Pressed by a thumb, this part releases a plug from a round panel shroud; otherwise it locks the plug at any angle. Origin: shroud axis at the plug's front face. +x runs into the plug, and the thumb presses toward −z.

- Shroud: 32 mm ring from x 13.6 to 18, with a 16° lead-in and a square rear face; 28.6 mm groove from x 8.8 to 13.6
- Plug pocket: 11.8 × 16.4 mm, centred at x 8.3, y −25.3; floor at z −16; thumb hollow at z 16.5
- Two guides on the pocket's floor, one at each side wall: y −22.6 to −20.1, up to z −9.2, with x 4.85 to 11.75 free between them
- Side windows in the pocket: y −32 to −27, z 7.5 to 13
- Slot toward the shroud: x 9.1 to 13.5, y −19.4 to −8.9, below z 6.5
- Spring: 4.4 mm outside, 0.6 mm wire, at x 8.3, y −22.4; seat z −16.8, fitted length 15 mm, 7 to 11 N
- Pull on latch 150 N; thumb up to 25 N
- V-0; 50,000 a year

The thumb is on one side of the shroud, so the tooth goes on the other. Pressing then carries it away from the ring, and the spring brings it back.

A stem joins the head to the tooth and ends at z −13.5, which leaves a 2.5 mm stroke to the pocket's floor. The tooth's edge is an arc of 16.6 mm radius. When pressed it clears the ring by 0.6 mm all along; at rest its tip engages by 1.4 mm. The front edge has the ring's 16° ramp, so mating pushes the button in. The face that takes the pull is square.

Two arms about 10 mm long carry barbs that catch about 0.5 mm in the windows and keep the button in. They are 1.2 mm thick, for about 1% strain at fitting.

A tapered 3.3 mm peg grips the spring's 3.2 mm inside, so both go in together. The button is moulded in PA6-GF30 V0 with a hollow head for even walls.

The model, in build123d:

```python
"""Latch button."""

from math import radians, tan
from build123d import *

DRAFT = 0.6
RAMP = 16  # lead-in of the latch, on ring and tooth alike
SHROUD_D = 32
LATCH_LAND = 0.8  # what the ramp leaves of ring and tooth
CORNER_Y = -35
DISH_Z = 16.5
WINDOW_Z = (7.5, 13)
BUTTON, BUTTON_AT, BUTTON_R, BUTTON_TOP = (11.4, 16), (8.3, -25.3), 2, 23
RIDGE, RIDGE_Y, RIDGE_PITCH = (7.5, 1), -20, 2
STROKE = 2.5
SKIRT_END, HEEL_END, SKIRT_WALL, ROOF = 11, 12.3, 1.2, 2.5
ARM_H, ARM_END, SLIT, BARB, BARB_W = 4, -30.7, 1, 0.7, 1.5
STEM_BACK = -19.9
STEM_END = -13.5
TOOTH_X = (9.2, 13.4)
TOOTH_TIP = -9
TOOTH_TOP = -2
TOOTH_CLEAR = 0.6
SPRING_D = 4.4
SPRING_FITTED = 15
SPRING_Y, SPRING_SEAT, PEG_D, PEG_L = -22.4, 0.8, 3.3, 11.5
SLOPE = tan(radians(DRAFT))
FLOOR_Z = STEM_END - STROKE
SPRING_Z = FLOOR_Z - SPRING_SEAT
ALONG_PIN = Rot(0, 90, 0)


def turned(*corners):
    """A solid of revolution about z, from (diameter, z) corners."""
    with BuildPart() as body:
        with BuildSketch(Plane.XZ):
            Polygon(*[(d / 2, z) for d, z in corners], align=None)
        revolve(axis=Axis.Z)
    return body.part


def patch(u, v):
    """A rectangle between two values on each axis of a sketch."""
    return Pos(sum(u) / 2, sum(v) / 2) * Face.make_rect(u[1] - u[0], v[1] - v[0])


x, y = BUTTON_AT
half, seat = BUTTON[0] / 2, SPRING_Z + SPRING_FITTED
arm_root = STEM_BACK - SLOPE * (SKIRT_END - STEM_END)
# The tooth's edge is an arc that clears the shroud's ring when pressed
clear_d, land = SHROUD_D + 2 * TOOTH_CLEAR, TOOTH_X[1] - LATCH_LAND
bevel_d = clear_d + 2 * (land - TOOTH_X[0]) * tan(radians(RAMP))
with BuildPart() as tooth:
    with BuildSketch(Plane.YZ.offset(TOOTH_X[0])):
        add(patch((STEM_BACK + 1, TOOTH_TIP), (STEM_END, TOOTH_TOP)))
    extrude(amount=TOOTH_X[1] - TOOTH_X[0])
    with Locations(Pos(0, 0, STROKE) * ALONG_PIN):
        add(turned((0, TOOTH_X[0]), (bevel_d, TOOTH_X[0]), (clear_d, land), (clear_d, TOOTH_X[1]), (0, TOOTH_X[1])), mode=Mode.SUBTRACT)
with BuildPart() as button:
    with BuildSketch(Plane.XY.offset(DISH_Z)) as outline:
        with Locations(BUTTON_AT):
            RectangleRounded(*BUTTON, BUTTON_R)
    extrude(amount=BUTTON_TOP - DISH_Z, taper=DRAFT)
    fillet(button.edges().group_by(Axis.Z)[-1], 0.8)
    extrude(outline.sketch, amount=STEM_END - DISH_Z, taper=DRAFT)
    with BuildSketch(Plane.XY.offset(BUTTON_TOP)):
        with Locations((x, RIDGE_Y)), GridLocations(0, RIDGE_PITCH, 1, 2):
            Rectangle(*RIDGE)
    extrude(amount=0.3, taper=20)
    # Stem and hollow head
    with BuildSketch(Plane.XY.offset(STEM_END)):
        add(patch((0, 2 * x), (CORNER_Y, STEM_BACK)))
    extrude(amount=SKIRT_END - STEM_END, taper=DRAFT, mode=Mode.SUBTRACT)
    with BuildSketch(Plane.XY.offset(SKIRT_END)):
        add(patch((x - half + SKIRT_WALL, x + half - SKIRT_WALL), (y - BUTTON[1] / 2 + 1.5, arm_root)))
    extrude(amount=BUTTON_TOP - ROOF - SKIRT_END, taper=DRAFT, mode=Mode.SUBTRACT)
    # Two barbed arms, slit free of the skirt, and a short heel that lets the tooth be hooked in
    with BuildSketch(Plane.YZ):
        add(patch((ARM_END - SLIT, arm_root - 0.3), (SKIRT_END + ARM_H, SKIRT_END + ARM_H + SLIT)))
        add(patch((ARM_END - SLIT, ARM_END), (SKIRT_END, SKIRT_END + ARM_H)))
        add(patch((CORNER_Y, ARM_END), (SKIRT_END, HEEL_END)))
    extrude(amount=2 * x, mode=Mode.SUBTRACT)
    with BuildSketch(Plane.XZ.offset(-ARM_END).shift_origin((x, ARM_END, 0))):
        Polygon((half - 0.5, SKIRT_END), (half - 0.1, SKIRT_END), (half + BARB, WINDOW_Z[1] - 0.5), (half + BARB, WINDOW_Z[1]),
                (half - 0.5, WINDOW_Z[1]), align=None)
        mirror(about=Plane.YZ)
    extrude(amount=BARB_W, dir=(0, 1, 0))
    # Rib with the peg that grips the spring's end coil and carries it to its seat
    with BuildSketch(Plane.XY.offset(seat)):
        add(patch((x - PEG_D / 2 - 0.1, x + PEG_D / 2 + 0.1), (SPRING_Y - SPRING_D / 2, STEM_BACK)))
    extrude(amount=BUTTON_TOP - ROOF - seat, taper=-DRAFT)
    with BuildSketch(Plane.XY.offset(seat)):
        with Locations((x, SPRING_Y)):
            Circle(PEG_D / 2)
    extrude(amount=-PEG_L, taper=2)
    add(tooth.part)

result = button.part
```
